Grippers bolt to this piece at the end of a robot wrist. Its outer face follows ISO 9409-1-31.5-4-M5: 40 mm spigot, 20 mm recess, four M5 threads on 31.5 mm at 45°, 5 mm pin hole at 270°.

The face lies 9 mm ahead of the reducer's output ring. This ring is 48 mm across at its face, with a 20 mm bore. Eight countersunk M3 × 10 screws come from inside it, through a 5 mm web, on a 28 mm circle starting at 22.5°. A 3 mm dowel stands 3.9 mm proud at 90°, 15.75 mm from the centre. Inside the ring the reducer's input turns on the same axis: its end, 12 mm across, comes to 3.5 mm behind the ring's face, and the screw head on it, 5.5 mm across, to 0.5 mm.

A 1 mm sealing disc, 20 mm across, must close the middle against the reducer's grease and leave 6 mm of recess free. The load is 115 N at 91 mm from the face, in any direction. Tools are changed often. We need 4,000 a year.

Nine millimetres must hold two sets of threads. The M3 threads are blind, 5.9 mm deep, so no grease passes them. The M5 threads and the pin hole go right through to the joint with the ring, so this joint gets a face sealant to keep grease out of them. About 2 mm of metal remains between neighbouring holes.

The bending moment at the reducer is 115 × 0.1 = 11.5 N m. Spread over eight screws on 28 mm, the worst one sees about 205 N, against some 2 kN of preload. Steel C45 suits the short threads and frequent tool changes; blackening protects it without changing the fits.

Spigot, recess and the 19.98 mm rear pilot are turned from bar in one chucking, so the tool runs true to the reducer. A grooving tool that reaches 12 mm deep cuts the pilot and the face round it from behind, before the piece is parted off. The pilot centres and the dowel only clocks, so the dowel gets a radial slot and can't fight the pilot.

The recess is 7 mm deep: 1 for the disc and 6 free. Under the disc, a 12 mm bore leaves a shoulder for it to sit on. The bore also gives the turning screw head 3.25 mm of room all round, and the pilot, 3 mm long, stops 0.5 mm short of the input's end.

The model, in CadQuery:

```python
"""Tool flange."""

from math import radians, tan
import cadquery as cq

FLANGE_X = 72
LEAD_IN, SMALL_LEAD_IN = 0.5, 0.3
SLIP = 0.02  # off a pilot that goes into an H7 bore
PITCH = {2.5: 0.45, 3: 0.5, 4: 0.7, 5: 0.8}
DRILL_POINT = 140
DOWEL_D = 3
DOWEL_L = 8
DOWEL_SLOT, DOWEL_END_PLAY = (0.5, DOWEL_D + SLIP), 0.4  # radial travel and width, over a reducer's dowel: the pilot centres, the dowel only clocks
OUT_PROUD = 0.5
OUT_6 = 16.5 + OUT_PROUD
OUT_BORE = 20
OUT_PILOT_L = 3
FLANGE_DOWEL_HOLE = 4.1  # depth in output 6
FLANGE_SLOT_DEPTH = DOWEL_L - FLANGE_DOWEL_HOLE + DOWEL_END_PLAY
MOTOR_WALL = 13.5
MOTOR_6_X = 32.5
REDUCER_6_X = MOTOR_6_X + MOTOR_WALL
FLANGE_D, FLANGE_PCD, FLANGE_RECESS, FLANGE_PIN_D = 40, 31.5, (20, 7), 5
FLANGE_T = FLANGE_X - REDUCER_6_X - OUT_6
FLANGE_STEP = (44, 1.5)
FLANGE_SCREW_PCD, FLANGE_THREAD = 28, 5.9  # screwed on from inside the output ring
GREASE_BORE = 12  # under the sealing disc


def tapped_hole(d, depth):
    """The room of a blind tapped hole, upward from the origin, with its drill point."""
    drill, deep = d - PITCH[d], depth + 3 * PITCH[d]
    point = drill / 2 * tan(radians(90 - DRILL_POINT / 2))
    return (
        cq.Workplane("XZ")
        .polyline([(0, 0), (d / 2, 0), (d / 2, depth), (drill / 2, depth), (drill / 2, deep), (0, deep + point)])
        .close()
        .revolve(360, (0, 0), (0, 1))
        .val()
    )


def flange_profiles():
    """Tool side, recess and reducer side, each from its end face inward."""
    spigot, step, pilot, recess, c = (FLANGE_D - SLIP) / 2, FLANGE_STEP[0] / 2, (OUT_BORE - SLIP) / 2, FLANGE_RECESS[0] / 2, 0.4
    return ([(spigot - c, FLANGE_T), (spigot, FLANGE_T - c), (spigot, FLANGE_STEP[1]), (step - c, FLANGE_STEP[1]), (step, FLANGE_STEP[1] - c), (step, 0)],
            [(recess + c, FLANGE_T), (recess, FLANGE_T - c), (recess, FLANGE_T - FLANGE_RECESS[1])],
            [(pilot - c, -OUT_PILOT_L), (pilot, c - OUT_PILOT_L), (pilot, 0)])


front, recess, rear = flange_profiles()
flange = (
    cq.Workplane("XZ")
    .polyline([*front, *rear[::-1], (GREASE_BORE / 2, rear[0][1]), (GREASE_BORE / 2, recess[-1][1]), *recess[::-1]])
    .close()
    .revolve(360, (0, 0), (0, 1))
)

# dowel slot
flange = flange.cut(
    cq.Workplane("XY")
    .center(0, FLANGE_PCD / 2)
    .slot2D(DOWEL_SLOT[0] + DOWEL_SLOT[1], DOWEL_SLOT[1], 90)
    .extrude(FLANGE_SLOT_DEPTH)
)

# tool screws and tool pin
tool_face = cq.Workplane("XY", origin=(0, 0, FLANGE_T))
flange = (
    flange.copyWorkplane(tool_face)
    .polarArray(FLANGE_PCD / 2, 45, 360, 4)
    .cskHole(5, 5 + 2 * LEAD_IN, 90)
    .copyWorkplane(tool_face)
    .pushPoints([(0, -FLANGE_PCD / 2)])
    .cskHole(FLANGE_PIN_D, FLANGE_PIN_D + 2 * SMALL_LEAD_IN, 90)
)

# output screws
output_screw = tapped_hole(3, FLANGE_THREAD)
flange = flange.cut(
    cq.Workplane("XY")
    .polarArray(FLANGE_SCREW_PCD / 2, 22.5, 360, 8)
    .eachpoint(lambda loc: output_screw.moved(loc), True)
)

result = flange
```
